Design a shoe that protects the tip of a quadcopter's arm when it lands on gravel. Datum: motor axis on the arm's underside, x outward, z up, mm.

The arm is 3 mm thick. Its tip outline has these corners (x, y, radius): (−4.5, −6.3, 4), (5.5, −7.2, 3.5), (10, −4.7, 6), (18, −3.2, 0.8), (12.2, 3, 8), (6, 6.5, 4), (−4.5, 6.3, 4). Four M2 motor screws come up from below on a 9 mm circle, at 45° to x, with heads 3.5 mm across and 1.3 mm high. You may share one of them; the other three must bear on the arm itself. The motor's rotor turns 8 mm above the datum.

Landing load is 31 N, from below or end on. Pilots change the shoe when it wears out. We use 3,000 of this hand each year.

A shoe that meets stones should give and not crack, so it is TPU. At 3,000 a year an injection mould beats printing them one by one.

The sole is 3.2 mm thick under the tip, with a 0.5 mm chamfer round its lower edge so that it slides over stones. A rim follows the arm's outline with 0.1 mm of play and rises to 3.8 mm. That covers the arm's 3 mm edge with 0.8 mm to spare and stays 4.2 mm under the rotor. The rim's outside has 1° of draft from the parting at the sole's top.

One motor screw, at (3.2, −3.2), passes through the sole in a 2.2 mm hole and holds the shoe. The rim keeps it from turning about that screw. The sole is cut away round the other three screws, so their heads clamp metal to metal and the motor stays tight if the TPU creeps.

Under a flat sole the shoe's own screw head would stand 1.3 mm proud, where it would catch on stones and its key socket would wear. So the head sits in a recess 3.9 mm across and 1.6 mm deep, and lies 0.3 mm inside the sole. It bears on the 1.6 mm of sole that is left above it. The sole's two inner edges, at x = −0.4 and y = 0.4, leave a 1.6 mm wall beside the recess and clear the next screws' heads by 1 mm. The first steps back to x = 0.4 under the arm, where it meets the rim's end.

CAD program (build123d, mm):

```python
"""Arm guard B."""

from math import cos, radians, sin
from build123d import *

HIGH = (Align.CENTER, Align.CENTER, Align.MAX)
M2_CLEAR = 2.2
ARM_NECK_W = 6
ARM_TIP = [(-24, ARM_NECK_W / 2, 20), (-10, ARM_NECK_W / 2, 8), (-4.5, 6.3, 4), (5.5, 7.2, 3.5), (10, 4.7, 6), (18, 3.2, 0.8), (12.2, -3, 8),
           (6, -6.5, 4), (-4.5, -6.3, 4), (-10, -ARM_NECK_W / 2, 8), (-24, -ARM_NECK_W / 2, 20)]
GUARD_OUTLINE = [(0.4, 0, 2), (5.6, 0, 1.5), (5.6, -5.8, 0.6), (7.4, -7.6, 0.6), (13.2, -4.2, 9), (20.2, 4.3, 1.4), (10.7, 6.1, 6), (6.5, 8.9, 3.5), (0.4, 8.3, 1)]
GUARD_SOLE = [(-0.4, -0.4, 2), (5.6, -0.4, 1.5), *GUARD_OUTLINE[2:], (0.4, 6.3, 1), (-0.4, 5.5, 1)]  # wider under the arm, to wall the recess
GUARD_FLOOR, GUARD_RIM, GUARD_PLAY, GUARD_EDGE = 3.2, 3.8, 0.1, 0.5
GUARD_RECESS_D, GUARD_RECESS_H = 3.9, 1.6  # the screw's head sinks in it, clear of the stones
MOTOR_PCD = 9
DRAFT = 1


def polar(radius, angle):
    return radius * cos(radians(angle)), radius * sin(radians(angle))


def outline(corners, plane=Plane.XY):
    """A sketch through corners (x, y, radius)."""
    with BuildSketch() as sketch:
        with BuildLine():
            FilletPolyline(*[c[:2] for c in corners], radius=[c[2] for c in corners], close=True)
        make_face()
    return plane * sketch.sketch


MOTOR_HOLES = [polar(MOTOR_PCD / 2, 45 + 90 * k) for k in range(4)]  # the first also holds the guard
hand = -1

with BuildPart() as part:
    extrude(outline(GUARD_OUTLINE), GUARD_RIM, dir=(0, 0, 1), taper=DRAFT)
    with BuildSketch():
        add(outline([(-4.5, 6.3, 1), *ARM_TIP[3:-3], (-4.5, -6.3, 1)]))
        offset(amount=GUARD_PLAY)
    extrude(amount=GUARD_RIM, dir=(0, 0, 1), mode=Mode.SUBTRACT)
    extrude(outline(GUARD_SOLE), GUARD_FLOOR, dir=(0, 0, -1))
    chamfer(part.faces().sort_by(Axis.Z)[0].edges(), GUARD_EDGE)
    with Locations(MOTOR_HOLES[0]):
        Cylinder(M2_CLEAR / 2, GUARD_FLOOR, align=HIGH, mode=Mode.SUBTRACT)
    with Locations((*MOTOR_HOLES[0], GUARD_RECESS_H - GUARD_FLOOR)):
        Cylinder(GUARD_RECESS_D / 2, GUARD_RECESS_H, align=HIGH, mode=Mode.SUBTRACT)
    if hand < 0:
        mirror(about=Plane.XZ, mode=Mode.REPLACE)

result = part.part
```
